Inside each end cap of a carriage, a ramp must lift a steel cover strip off the frame and lead it into the carriage. Datum: the carriage's end face, at mid-width, level with the lower ends of the cap's screw posts; x away from the carriage.

- Strip: stainless, 89 wide and 0.3 thick. Its underside enters the carriage level, at 10.5 above the datum, and rests on the frame 7.5 below it, about 103 out. It leaves the ramp at 18 degrees.
- Bending stress in the strip: below 200 MPa.
- It slides at up to 5 m/s, with little oil, and mustn't be scratched.
- Posts: for 3.5 mm tapping screws from below, at x 12 and 38, y ±53.
- Room: y ±60, x up to 90, and 4 mm below the datum, not counting the screws' heads, which are 2.9 high. The cap's end wall, from x 0 to 3, leaves an opening of only y ±48.
- 600 a year.

The strip's stress sets the curve. So wide and thin a strip bends as a plate, and 190,000 x 0.3 / (2 x 200 x (1 - 0.3²)) = 157 mm is the tightest radius. A radius of 150 would give 209 MPa, 9 too many, so the ramp has 160, for 196 MPa. The strip leaves it 160 x sin 18° = 49 out, and the ramp ends just beyond, at 52. It is 92 wide, so the strip's edges stay on it. The strip's bend back onto the frame needs as wide a radius. With 7 of straight strip between the bends, it comes to rest 49 + 7 + 50 = 106 out, so the cap's designer is asked to allow it 3 more than the brief's 103.

Acetal slides well on steel with little oil, and is too soft to scratch it. With two in each axis, a small mould pays.

The ramp is a hollow hump with walls of 2.5, because a solid one, 13 high, would sink as it cooled and spoil the curve. Three thin ribs underneath carry the crown. On both sides of the hump stands a flange, 119 wide over all and 2.5 thick, with four 4 mm holes that meet the posts. It starts at x 4, to clear the cap's end wall. It lies below the datum, inside the 4 mm allowed, and the screws' heads under it stay 2.1 clear of the frame. The sides lean by 2 degrees for release from the mould.

The model, in FreeCAD:

```python
"""Strip deflector.

Its underside is at z = 0, which is 2.5 below the brief's datum; strip_z and deflector_z are heights above the frame's underside.
"""

import math

import FreeCAD as App
import Part
from FreeCAD import Vector

draft = 1
root_r = 0.8
tapping_clear = 4
deflector_l, deflector_w, deflector_hump_w, deflector_z, deflector_wall = 51.5, 119, 92, 171, 2.5
deflector_x, deflector_rib_ys = 0.5, (-22, 0, 22)
post_places = [(x, y) for x in (12, 38) for y in (-53, 53)]
strip_z = 184
strip_r = 160  # below 157, the strip's bending stress would pass 200 MPa


def rounded_rectangle(length, width, r, z):
    """A rounded outline about the deflector's middle, at height z."""
    middle = deflector_x + deflector_l / 2
    x0, x1 = middle - length / 2, middle + length / 2
    y0, y1 = -width / 2, width / 2
    k = r * (1 - math.sqrt(0.5))
    return Part.Wire([
        Part.LineSegment(Vector(x0 + r, y0, z), Vector(x1 - r, y0, z)).toShape(),
        Part.Arc(Vector(x1 - r, y0, z), Vector(x1 - k, y0 + k, z), Vector(x1, y0 + r, z)).toShape(),
        Part.LineSegment(Vector(x1, y0 + r, z), Vector(x1, y1 - r, z)).toShape(),
        Part.Arc(Vector(x1, y1 - r, z), Vector(x1 - k, y1 - k, z), Vector(x1 - r, y1, z)).toShape(),
        Part.LineSegment(Vector(x1 - r, y1, z), Vector(x0 + r, y1, z)).toShape(),
        Part.Arc(Vector(x0 + r, y1, z), Vector(x0 + k, y1 - k, z), Vector(x0, y1 - r, z)).toShape(),
        Part.LineSegment(Vector(x0, y1 - r, z), Vector(x0, y0 + r, z)).toShape(),
        Part.Arc(Vector(x0, y0 + r, z), Vector(x0 + k, y0 + k, z), Vector(x0 + r, y0, z)).toShape(),
    ])


def drafted_block(length, width, r, height):
    """A rounded block whose sides lean in towards the top."""
    lean = height * math.tan(math.radians(2 * draft))
    bottom = rounded_rectangle(length, width, r, 0)
    top = rounded_rectangle(length - 2 * lean, width - 2 * lean, r - lean, height)
    return Part.makeLoft([bottom, top], True, True)


def deflector_hump(inset):
    """The ramp that the strip runs over, or with an inset the room under it."""
    hump = drafted_block(deflector_l - 2 * inset, deflector_hump_w - 2 * inset, 4 - inset, strip_z - deflector_z + 1)
    drum = Part.makeCylinder(strip_r - inset, deflector_w)
    drum.Placement = App.Placement(
        Vector(0, deflector_w / 2, strip_z - deflector_z - strip_r), App.Rotation(Vector(1, 0, 0), 90)
    )
    return hump.common(drum)


deflector = drafted_block(deflector_l - 7, deflector_w, 4, deflector_wall)
deflector = deflector.fuse(deflector_hump(0)).removeSplitter()
deflector = deflector.cut(deflector_hump(deflector_wall))

ribs = []
for y in deflector_rib_ys:
    top = strip_z - deflector_z
    outline = Part.makePolygon([
        Vector(0, y + 0.7, 0),
        Vector(0, y + 0.9, top),
        Vector(0, y - 0.9, top),
        Vector(0, y - 0.7, 0),
        Vector(0, y + 0.7, 0),
    ])
    rib = Part.Face(outline).extrude(Vector(deflector_x + deflector_l, 0, 0))
    ribs.append(rib.common(deflector_hump(deflector_wall / 2)))
deflector = deflector.fuse(ribs).removeSplitter()

rib_roots = [
    e for e in deflector.Edges
    if e.CenterOfMass.z > root_r
    and any(abs(e.CenterOfMass.y - y) < 1 for y in deflector_rib_ys)
    and e.BoundBox.YLength < 1
]
deflector = deflector.makeFillet(root_r, rib_roots)

holes = [Part.makeCylinder(tapping_clear / 2, deflector_wall, Vector(x, y, 0)) for x, y in post_places]
deflector = deflector.cut(holes)

result = deflector
Part.show(result)
```
